- One layer of a stator tooth. Twelve teeth, each 88 layers and 44 mm long, form the ring of a ten-pole motor; 63.4 million layers a year.
- Datum: motor axis, x out along the tooth.
- Housing: shrunk over the ring, bore 74.0 mm, 0.1 mm of interference.
- Inside: a 42 mm bearing must pass through during assembly.
- Each tooth is wound by itself from outside, 45 turns of 0.8 mm wire; the teeth are then closed into a ring and welded along the outside.
- End caps: two 1.4 mm pegs at x = 34.4, y = ±2.4 mm.
- The gap field is about 1 T at its highest.
- Layers must hold together as a stack before winding.

Separate winding calls for a T-shaped segment of 30°. I stamp it from 0.5 mm M400-50A in a progressive die, which also locks the stack: two half-sheared dimples, 1.2 mm across and 0.25 mm high, press into the next sheet.

The tooth is 6.4 mm wide. Even if it gathered a full 1 T over its whole 11 mm pitch, it would carry 1.7 T. The yoke's inner edge is straight and square to the tooth, so the wire layers lie flat against it; 3.0 mm of iron meets at the seams.

The bore is 42.2 mm, 0.1 mm a side over the bearing. The shoe leaves a slot mouth of about 2.6 mm.

One seam edge has a round rib of 0.6 mm radius, the other a groove 0.02 mm larger, so neighbours locate each other as the ring closes. Small cut corners outside form the weld notches. The outside diameter is 74.1 mm for the shrink fit, and the peg holes are 1.5 mm.

The model, in build123d:

```python
"""Stator sheet. One T-shaped sheet of a segment, with a rib on one edge and a groove on the other"""

import math
from build123d import *

FRONT_BEARING = (20, 42, 12)
STATOR_D = 74
SLOTS = 12
SHEET_T = 0.5
SHRINK_FIT = 0.1
BORE_D = FRONT_BEARING[1] + 0.2  # the rotor goes in with its front bearing on
TOOTH_W, SHOE_ANGLE, SHOE_T, TOOTH_FROM, YOKE_FROM = 6.4, 11.5, 0.7, 22.3, 32.5
RIB_AT, RIB_R, WELD_NOTCH = 35.2, 0.6, 0.4
DIMPLE_D, DIMPLE_H, DIMPLES = 1.2, 0.25, [(25, 0), (34.4, 0)]  # half-sheared; each locks into the pit of the next sheet
PEG_AT = (34.4, 2.4)
PEG_HOLE = 1.5


def turned(point, angle):
    """A point, with whatever follows its x and y, turned about the axis."""
    c, s = round(math.cos(math.radians(angle)), 12), round(math.sin(math.radians(angle)), 12)
    return (point[0] * c - point[1] * s, point[0] * s + point[1] * c, *point[2:])


def polar(radius, angle):
    return turned((radius, 0), angle)


PEGS = [(PEG_AT[0], way * PEG_AT[1]) for way in (-1, 1)]
UP = (Align.CENTER, Align.CENTER, Align.MIN)


def half_shear(places):
    """The metal that the dimples at these places move up through a sheet."""
    with BuildPart() as dimples:
        with Locations(places):
            Cylinder(DIMPLE_D / 2, DIMPLE_H, align=UP)
    return dimples.part


half, rim, bore = 180 / SLOTS, (STATOR_D + SHRINK_FIT) / 2, BORE_D / 2
notch = math.degrees(WELD_NOTCH / rim)
side = [polar(bore, SHOE_ANGLE), polar(bore + SHOE_T, SHOE_ANGLE), (TOOTH_FROM, TOOTH_W / 2), (YOKE_FROM, TOOTH_W / 2),
        (YOKE_FROM, YOKE_FROM * math.tan(math.radians(half))), polar(rim - WELD_NOTCH, half), polar(rim, half - notch)]
other = [(x, -y) for x, y in side]
with BuildPart() as sheet:
    with BuildSketch():
        with BuildLine():
            Polyline(side)
            ThreePointArc(side[-1], (rim, 0), other[-1])
            Polyline(other)
            ThreePointArc(other[0], (bore, 0), side[0])
        make_face()
        with Locations(polar(RIB_AT, half)):
            Circle(RIB_R)
        with Locations(polar(RIB_AT, -half)):
            Circle(RIB_R + 0.02, mode=Mode.SUBTRACT)
    extrude(amount=SHEET_T)
    with Locations(PEGS):
        Hole(PEG_HOLE / 2)
    add(half_shear(DIMPLES), mode=Mode.SUBTRACT)
    with Locations((0, 0, SHEET_T)):
        add(half_shear(DIMPLES))

result = sheet.part
```
